Eight steel balls of 7.938 run on a 33 mm pitch circle in a greased bearing, and something must keep them evenly spaced. That is this part's only job; it carries no bearing load.

It has to go in from one side, by hand, after the balls are in place between the rings, and must then stay on by itself. We can't rivet or weld at the bench.

The room is a ring-shaped space between the outer ring's 38 bore and the inner ring's 27.6 outside. Seals close it 5.7 either side of the balls' plane. Neither ring nor seal may be touched.

The shaft turns at 1,500 rpm and the balls circle at about 570. Expect -15 to +80 °C, always in grease. Quantity: 20,000 a year.

Going on from one side and staying there calls for springy claws, so I mould the cage in glass-filled polyamide, which withstands grease and 80 °C.

A closed ring lies behind the balls, and two claws reach round each one. The pockets are 8.14 across, 0.1 clear of the ball all round. The throat is 7.65, so a ball must spread the claws by 0.29 in all as it snaps in. The claws are about 1 mm thick there.

The section is 3.2 thick on the pitch circle, which leaves 0.9 to the outer ring and 1.1 to the inner. The back ends at 5.1, 0.6 short of the seal. About 1 mm of plastic remains behind each ball.

The walls are drafted 1 degree. In the mould, the sleeve round the claws must draw off first, so that they can spring off the pocket pins.

The model, in CadQuery:

```python
"""Cage."""

from math import radians, tan
import cadquery as cq

BALL_D = 7.938
BALLS = 8
PITCH_D = 33
CAGE_T, CAGE_BACK_Z, CAGE_WEB_Z, CAGE_DRAFT = 3.2, -5.1, -3, 1
POCKET_D = BALL_D + 0.2
CLAW_Z, CLAW_ROOT, CLAW_TIP, CLAW_R = 2, 9.9, 9.7, 0.4
THROAT_W, THROAT_Z, LEAD_IN_W = 7.65, 1.5, 8  # as narrow as the claws strip off the mould

lean = (CLAW_Z - CAGE_BACK_Z) * tan(radians(CAGE_DRAFT))
inside, outside = (PITCH_D - CAGE_T) / 2, (PITCH_D + CAGE_T) / 2

foot = CLAW_ROOT / 2 + 2 * CLAW_R
claws = (
    cq.Workplane("YZ")
    .polyline([
        (0, CAGE_BACK_Z), (foot, CAGE_BACK_Z), (foot, CAGE_WEB_Z), (CLAW_ROOT / 2, CAGE_WEB_Z), (CLAW_TIP / 2, CLAW_Z),
        (LEAD_IN_W / 2, CLAW_Z), (THROAT_W / 2, THROAT_Z), (THROAT_W / 2, 0), (0, 0),
    ])
    .close()
    .extrude(CAGE_T, both=True)
    .edges(cq.selectors.NearestToPointSelector((0, CLAW_ROOT / 2, CAGE_WEB_Z)))
    .fillet(CLAW_R)
    .mirror("XZ", union=True)
)
# the ball's seam faces up, out of the pocket
ball = cq.Workplane("XY").sphere(POCKET_D / 2).rotate((0, 0, 0), (0, 1, 0), -90)

places = cq.Workplane("XY").polarArray(PITCH_D / 2, 0, 360, BALLS)
ring = (
    cq.Workplane("XZ")
    .polyline([(inside, CAGE_BACK_Z), (outside, CAGE_BACK_Z), (outside - lean, CLAW_Z), (inside + lean, CLAW_Z)])
    .close()
    .revolve(360, (0, 0, 0), (0, 1, 0))
)
cage = (
    cq.Workplane("XY", origin=(0, 0, CAGE_BACK_Z))
    .circle(PITCH_D)
    .extrude(CAGE_WEB_Z - CAGE_BACK_Z)
    .union(places.eachpoint(lambda loc: claws.val().moved(loc)))
    .intersect(ring)
    .cut(places.eachpoint(lambda loc: ball.val().moved(loc)))
)

result = cage
```
